A tension spring balances a cutter's lifting slide. This part holds the spring's upper end beside the lift motor.

Datum: the left side face of the motor bracket, the level of the motor's mounting face, and the plane of the spring pin's shoulder, which faces forwards.

- The bracket offers two M3 threads in its side, 10 mm behind the shoulder plane, 6 and 14 mm below the motor face.
- The spring pin screws in from the front with an M4 stud 8 mm long, 5.5 mm left of the side face and 9.5 mm above the motor face.
- The spring is 8 mm across and hangs 5 mm before the shoulder plane.
- Above its mounting face the motor stands 1 mm out past the side face. Don't touch it.
- The spring pulls down with 12 to 32 N, changing at every lift.
- Indoor machine, card dust. 400 a year.

The load is small: 32 N acting 15 mm before the screws makes 0.48 N m, or 60 N between two screws 8 mm apart. Room decides the shape instead.

The post is milled from 6061-T6 flat bar, 8.5 x 14 x 34 mm, and anodised. It lies flat against the bracket's side. From 0.5 mm below the motor face upwards, that side is cut back by 1.4 mm, which leaves 0.4 mm to the motor.

The M4 thread sits 1.25 mm left of the post's middle, because the spring's line is fixed. That leaves 1 mm of wall outside the thread, enough for this pull but not for a larger pin. The thread is 9.2 mm deep for the 8 mm stud. Both M3 heads sink into 3.3 mm counterbores in the outer side.

The part in OpenSCAD (millimetres):

```openscad
// Spring post.
//
// x = 0 is the middle of the post's width, y = 0 the plane of the pin's shoulder, with y rising to the rear, and z = 0 the post's lower end.
// The bracket's side face is at x = 4.25, and the motor's mounting face at z = 19.

$fn = 96;
eps = 0.01;

PITCH = 0.7;      // M4
CLEAR = 3.4;      // M3
SINK = [6, 3.3];  // M3 head: diameter, depth
DRILL_POINT = 140;
EDGE = 0.5;  // the relief begins this far below the motor's mounting face
ZB_Z = 167;
ZB_W = 55;
ZB_H = 53;
NEMA_W = 57;
POST_W = 8.5;
POST_Z = 201;
POST_H = 34;
POST_REAR = -9;
POST_SCREW_Y = -13;
POST_SCREW_Z = [206, 214];
POST_RELIEF = 1.4;  // the relief clears a 57 mm motor
SPRING_D = 8;
SPRING_TOP = 229.5;
SPRING_CLEAR = 0.5;  // between the spring and the Z motor's side
WING_Y = -23;
POST_X = -(ZB_W + POST_W) / 2;
SPRING_X = -(NEMA_W + SPRING_D) / 2 - SPRING_CLEAR;
LEFT = [0, -90, 0];
FRONT = [90, 0, 0];

POST_D = POST_REAR - WING_Y;
POST_M3 = [for (z = POST_SCREW_Z) [-POST_W / 2, POST_SCREW_Y - WING_Y, z - POST_Z]];
POST_M4 = [SPRING_X - POST_X, 0, SPRING_TOP - POST_Z];
POST_M4_DEPTH = 9.2;

// A flat-bottomed hole into the face at z = 0.
module bored(d, depth) {
    translate([0, 0, -depth])
        cylinder(d = d, h = depth + eps);
}

// A blind hole that ends in the drill's point.
module drilled(d, depth, angle = DRILL_POINT) {
    point = d / 2 / tan(angle / 2);
    rotate_extrude()
        polygon([[0, -depth - point], [d / 2, -depth], [d / 2, eps], [0, eps]]);
}

// A blind thread, drilled three pitches deeper.
module tapped(size, depth) {
    drilled(size - PITCH, depth + 3 * PITCH);
    bored(size, depth);
}

module counterbored(through) {
    bored(CLEAR, through + eps);
    bored(SINK[0], SINK[1]);
}

module post_outline() {
    offset(r = 1) offset(delta = -1)
        square([POST_D, POST_H]);
}

module post_relief() {
    translate([POST_W / 2 - POST_RELIEF, -POST_D, ZB_Z + ZB_H - POST_Z - EDGE])
        cube([POST_RELIEF + eps, 3 * POST_D, 2 * POST_H]);
}

difference() {
    translate([-POST_W / 2, 0, 0])
        rotate([90, 0, 90])
            linear_extrude(POST_W)
                post_outline();
    post_relief();
    for (p = POST_M3)
        translate(p) rotate(LEFT) counterbored(POST_W);
    translate(POST_M4) rotate(FRONT) tapped(4, POST_M4_DEPTH);
}
```
